Design the screw point for earth cables on a generator set's steelwork.

- It carries fault current from a 70 mm² cable into the frame.
- Cable lug: palm 23 mm wide and 4 mm thick, for an M10 bolt. The bolt is 16 mm long; where a bolt waits without a lug, it is 12 mm long.
- It stands on flat steel between 2 and 8 mm thick. The back of that steel often cannot be reached, and it is not to be pierced.
- The lug must lie on bare metal, though everything around is painted.
- Outdoors and under the canopy, with damp and vibration.
- Six in each set, 2,400 a year.

Sheet of 2 mm holds little more than one turn of an M10 thread, and a nut behind it could not be reached. So the thread gets a body of its own, welded on from the front. It is a plain ring of S235, turned and tapped from bright bar. Its face and thread are masked when the steelwork is painted. Masking alone leaves bare S235 to rust in the damp, and rust under the lug weakens the path for fault current. So the face gets a film of contact grease before the lug or the waiting bolt goes on; where a lug comes later, the face is first brushed bright and greased again. The thread is kept free of grease, as only thread locker holds the bolt against vibration.

- **Height 14 mm:** a 16 mm bolt passes the 4 mm palm and enters by 12 mm, which is eight turns. The waiting 12 mm bolt enters as far. Both end 2 mm short of the sheet, so they clamp and do not bottom.
- **Diameter 30 mm:** after a 1 mm chamfer the face is 28 mm across, and the 23 mm palm lies on it over its full width.
- **Thread right through:** the sheet closes the hole at the back, so no blind hole has to be tapped.

CAD program (build123d, mm):

```python
"""Earth boss."""

import math
from functools import cache
from build123d import *

X, Y, Z = Vector(1, 0, 0), Vector(0, 1, 0), Vector(0, 0, 1)
EARTH_BOSS_D = 30
EARTH_BOSS_H = 14


def outline(*points):
    """A face through (u, v) points; (u, v, radius) rounds that corner."""
    spots, corners, edges = [Vector(*p[:2]) for p in points], [], []
    for k, (point, spot) in enumerate(zip(points, spots)):
        if len(point) < 3 or not point[2]:
            corners.append([spot])
            continue
        back, on = ((spots[(k + step) % len(spots)] - spot).normalized() for step in (-1, 1))
        half, r = math.acos(back.dot(on)) / 2, point[2]
        corners.append([spot + back * (r / math.tan(half)), spot + (back + on).normalized() * (r / math.sin(half) - r), spot + on * (r / math.tan(half))])
    for here, following in zip(corners, corners[1:] + corners[:1]):
        if len(here) == 3:
            edges.append(Edge.make_three_point_arc(*here))
        if (following[0] - here[-1]).length > 1e-6:
            edges.append(Edge.make_line(here[-1], following[0]))
    return [Face(Wire(edges))]


def turned(profile, axis=Z, centre=(0, 0, 0), mode=Mode.ADD):
    """Revolves (radius, height) points about an axis through centre."""
    radial = Y if axis == X else X
    plane = Plane(centre, x_dir=radial, z_dir=radial.cross(axis))
    revolve(outline(*profile)[0].moved(plane.location), Axis(centre, axis), mode=mode)


def boss_profile(d, high, bore):
    return [(bore / 2, 0), (d / 2, 0), (d / 2, high - 1), (d / 2 - 1, high), (bore / 2, high)]


@cache
def make_earth_boss():
    # Face and thread are masked from paint. The face gets contact grease before a lug or the waiting bolt goes on;
    # for a later lug it is brushed bright and greased again. The thread stays free of grease, for thread locker.
    with BuildPart() as boss:
        turned(boss_profile(EARTH_BOSS_D, EARTH_BOSS_H, 10))
    return boss.part


result = make_earth_boss()
```
